- Needed: 100,000 a year, as the mouth of an insulated jug's drink vessel. It joins the vessel to a steel neck ring on the casing and lets as little heat across as possible.
- Datum: the jug's axis, with z = 0 at the casing's top.
- Lower end: a stainless collar with a bore of 76.3 mm, from z = -17.9 to -13.9; a leakproof weld.
- Upper end: the neck ring's throat is 76.8 mm wide. Its rim tops out at z = 27.9 and radius 46.9, is rounded at 1.6 mm, and runs in below to a groove at radius 45.9.
- A flat rubber gasket, 77 to 84 mm across, lies inside the rim and must be held down.
- The piece must lock to the rim without screws. The lid's skirt passes at radius 47.9, and the lid seals on a flat face on top.
- Clear opening: at least 65 mm. Drink at 0 to 95 °C; US food-contact rules.

This neck is the only metal path from the drink to the casing, so it should be thin and conduct poorly. I use 304 stainless tube, 76.2 x 0.6 mm, a stock size that fits the collar. Over the 42 mm between collar and rim it passes 16 W/m K x 142 mm² / 42 mm = 0.05 W/K. It leaves a 75 mm opening.

It starts as a straight sawn and deburred length, so it can pass up through the ring's throat. Its end is then spun outward, over the rim and into the groove, where it hooks about 0.8 mm behind the rim. That stretches the steel by 25 percent, so the tube is bought annealed.

The finished lip is flat on top from radius 39 to 45, a seamless face for the lid to seal on. It holds the gasket down, and at radius 47.5 it clears the lid's skirt by 0.4 mm.

The model, in FreeCAD:

```python
"""Liner neck."""

from math import cos, radians, sin, tan

import FreeCAD as App
import Part
from FreeCAD import Vector

sheet = 0.61  # stock thickness of every drawn piece
deck_z = 207.5
recess_depth = 3
skirt_r = 48.5
lid_h = 26.5
lid_gap = 6
thread_play = 0.4
rim_radius = 1.6
tuck_r = 46.1
tuck_angle = 35
sponge_t = 3
sponge_squeeze = 0.85
liner_bottom_h, liner_top_h = 110, 53
collar_fillet = 3
throat_r, throat_wall, lip_radius = 38.1, 0.6, 1  # the neck is a length of 3 inch tube
wool_t, wool_layers = 10, 2
spout_wall = 1.2
land_h = lid_h - sheet
sponge_h = land_h - spout_wall
brim_h = sponge_h - sponge_t + sponge_squeeze
neck_inset = sheet + thread_play
neck_r = skirt_r - neck_inset
neck_h = lid_gap + brim_h - throat_wall
rim_r = neck_r - throat_wall
rim_corner_r = rim_r + rim_radius * (tan(radians(45 + tuck_angle / 2)) - 1)
tuck_h = neck_h - (rim_corner_r - tuck_r) / tan(radians(tuck_angle))
wool_z = recess_depth + sheet
floor_z = wool_z + wool_layers * wool_t
weld_z = floor_z + liner_bottom_h
liner_top_z = weld_z + liner_top_h
throat_end = liner_top_z + collar_fillet - deck_z


def polar(center, radius, angle):
    a = radians(angle)
    return center + Vector(radius * cos(a), 0, radius * sin(a))


def line(start, end):
    return Part.LineSegment(start, end).toShape()


def arc(center, radius, start, middle, end):
    return Part.Arc(
        polar(center, radius, start), polar(center, radius, middle), polar(center, radius, end)
    ).toShape()


t = throat_wall
tuck = Vector(tuck_r, 0, tuck_h)
rim_center = Vector(rim_r - rim_radius, 0, neck_h - rim_radius)
lip_center = Vector(throat_r + lip_radius, 0, neck_h - lip_radius)
rim_mid = (90 - tuck_angle) / 2  # middle of the rim's arc, in degrees
throat_inner = Vector(throat_r - t, 0, throat_end)
throat_outer = Vector(throat_r, 0, throat_end)

profile = Part.Wire([
    # inner face of the sheet, from the tucked edge to the throat's end
    line(tuck, polar(rim_center, rim_radius, -tuck_angle)),
    arc(rim_center, rim_radius, -tuck_angle, rim_mid, 90),
    line(polar(rim_center, rim_radius, 90), polar(lip_center, lip_radius, 90)),
    arc(lip_center, lip_radius, 90, 135, 180),
    line(polar(lip_center, lip_radius, 180), throat_outer),
    # outer face, one wall away, back to the tucked edge
    line(throat_outer, throat_inner),
    line(throat_inner, polar(lip_center, lip_radius + t, 180)),
    arc(lip_center, lip_radius + t, 180, 135, 90),
    line(polar(lip_center, lip_radius + t, 90), polar(rim_center, rim_radius + t, 90)),
    arc(rim_center, rim_radius + t, 90, rim_mid, -tuck_angle),
    line(polar(rim_center, rim_radius + t, -tuck_angle), polar(tuck, t, -tuck_angle)),
    line(polar(tuck, t, -tuck_angle), tuck),
])

result = Part.Face(profile).revolve(Vector(0, 0, 0), Vector(0, 0, 1), 360)
Part.show(result)
```
